Datum: handle axis on the back plate's front face; x right, y up, z forward, mm.
- Turned ±90° by the handle, it moves one of two racks and holds three positions.
- Bearings: 5.6 hole in the plate (2 thick, behind z 0) and 9.9 hole in the front cover, z 14 to 19.5.
- Racks, z 0 to 5: upright slots 5.2 wide at x ±12, stroke 12, and hollows of 8.6 radius round the axis. The idle rack must be barred. From y -4.5 to 14.6 each rack is open inward of about x ±14.6, where the idle pin swings; a 6.1 hole at x ±12, y 0 clears the pivot at full stroke. The racks' inner ends stand at x ±6.1.
- Sprung shoe on the right, z 7.8 to 13.8: ridge 13.4 wide, 1.8 high, its flat at x 6.7 in position 0, able to retreat 7.1.
- Cover ribs for the end stops: ends at x 1.9, y ±12.5 and ±16.5, from z 8.
- Steel shaft 5 square from z 10 forward, drawn in by an M2.5 screw from behind until the handle's back, at z 19.8, meets the front journal.
- A hand may apply 4 Nm; a rack then resists with up to 670 N.
- 30,000 a year, greased.

Cranks, lock, detent star, stop and two journals must keep their angles to each other, so I cast them as one zinc piece. That leaves only the handle to align with it on the bench. Its square shaft enters four ways, so the two must be joined with the handle at 0 and the vane opposite the shoe; otherwise the handle could show 0, and be locked there, with a switch closed.

A disc 39.8 across and 2.4 thick rides just in front of the racks. Behind it stand two 5 mm crank pins at radius 12. At 670 N, acting about 2.5 mm from the disc, a pin bends at roughly 140 MPa, which zinc carries. Between them a sector of 8.4 radius and 68° fills the idle rack's hollow and bars it during the turn. At I and II it reaches only to y -4.7, 0.2 past the edge of the rack's opening; there the drawn rack bars the idle one, as their ends are then 2 × 6.1 - 12 = 0.2 apart.

In front is a star, 13.4 × 21, with notches for the shoe at I, 0 and II. Its longer axis presses the spring further at I and II, so those positions hold harder. A vane 4 wide meets the cover's ribs. 4 Nm gives 276 N there.

The 9.6 journal holds a square socket for the shaft, with a clear hole behind it for the screw. Four cored holes keep the walls even.

The part in CadQuery (millimetres):

```python
"""Selector.

z counts from the disc's rear face, 5.2 in front of the brief's datum. Constants in _Z count from the
product's mounting plane, 71.5 behind that datum.
"""

from math import cos, radians, sin, tan
import cadquery as cq

DRAFT = 0.6
RIB = 2
PLAY, FIT = 0.2, 0.1
JOURNAL_D = 9.6
DRIVE = 5
FRONT_Z = 69.5
FRONT_L = 21.5
PANEL_Z = FRONT_Z + FRONT_L
PLATE_Z = FRONT_Z + RIB
GEAR_T = 5
CRANK_R = 12
CRANK_D = 5
BAR_R = 8.4
BAR_ARC = 68
DISC_Z = PLATE_Z + GEAR_T + PLAY
DISC_R = 19.9
DISC_T = 2.4
PIVOT_D = 5.5
STAR_W = 13.4
STAR_L = 21
STAR_R = 1.2
STAR_Z = 85.5
VANE_W = 4
DETENT_NOSE = 1.8
SOCKET_Z = 81
TIE_D = 2.5
DIAL_Z = PANEL_Z + 1.3
BACKING_T = 1


def level(z):
    return cq.Workplane("XY", origin=(0, 0, z))


def polar(r, angle):
    return r * cos(radians(angle)), r * sin(radians(angle))


def post(d, z0, z1, draft, centres=((0, 0),)):
    """A round boss or hole, d across at z0 and narrowing toward z1."""
    return level(z0).pushPoints(centres).circle(d / 2).extrude(z1 - z0, taper=draft)


def sector(r, start, arc):
    return (
        cq.Workplane("XY")
        .lineTo(*polar(r, start))
        .threePointArc(polar(r, start + arc / 2), polar(r, start + arc))
        .close()
    )


def square_post(side, z0, z1, draft):
    """A square boss or socket, side across at z0 and narrowing toward z1."""
    end = side - 2 * (z1 - z0) * tan(radians(draft))
    return level(z0).rect(side, side).workplane(offset=z1 - z0).rect(end, end).loft()


x, y = STAR_W / 2, STAR_L / 2
star = (  # a notch for the detent at I, 0 and II
    level(DISC_T)
    .polyline([(x, -y), (x, -x), (x - DETENT_NOSE, 0), (x, x), (x, y), (0, y - DETENT_NOSE), (-x, y), (-x, -y),
               (0, DETENT_NOSE - y)])
    .close()
    .extrude(STAR_Z - DISC_Z - DISC_T, taper=DRAFT)
    .edges()
    .filter(lambda e: abs(e.Center().y) > y - PLAY)
    .fillet(STAR_R)
)

# a crank pin for each rack's slot
pins = post(CRANK_D, 0, PLAY - GEAR_T, 1, [(-CRANK_R, 0), (CRANK_R, 0)])
# bars the idle rack
bar = sector(BAR_R, -90 - BAR_ARC / 2, BAR_ARC).extrude(PLAY - GEAR_T, taper=1)
# a vane that meets the stops
vane = (
    level(DISC_T)
    .center(-(DISC_R - 1) / 2, 0)
    .rect(DISC_R - 1, VANE_W)
    .extrude(STAR_Z - DISC_Z - DISC_T, taper=DRAFT)
)
# cored out
u, v = (STAR_W - 6) / 2, (STAR_L - 8.6) / 2
cores = post(3, STAR_Z - DISC_Z, DISC_T, 2, [(-u, -v), (-u, v), (u, -v), (u, v)])

selector = (
    post(2 * DISC_R, DISC_T, 0, 1)
    .union(pins)
    .faces("<Z")
    .edges()
    .chamfer(0.5)
    .union(bar)
    .union(post(PIVOT_D + FIT, 0, FRONT_Z - DISC_Z, DRAFT))
    .union(star)
    .union(vane)
    .cut(cores)
    .union(post(JOURNAL_D, STAR_Z - DISC_Z, DIAL_Z - BACKING_T - DISC_Z, DRAFT))
    .cut(post(TIE_D + 0.4, FRONT_Z - DISC_Z, SOCKET_Z - DISC_Z, DRAFT))
    .cut(square_post(DRIVE + FIT, SOCKET_Z - DISC_Z, DIAL_Z - DISC_Z, -DRAFT))
)

result = selector
```
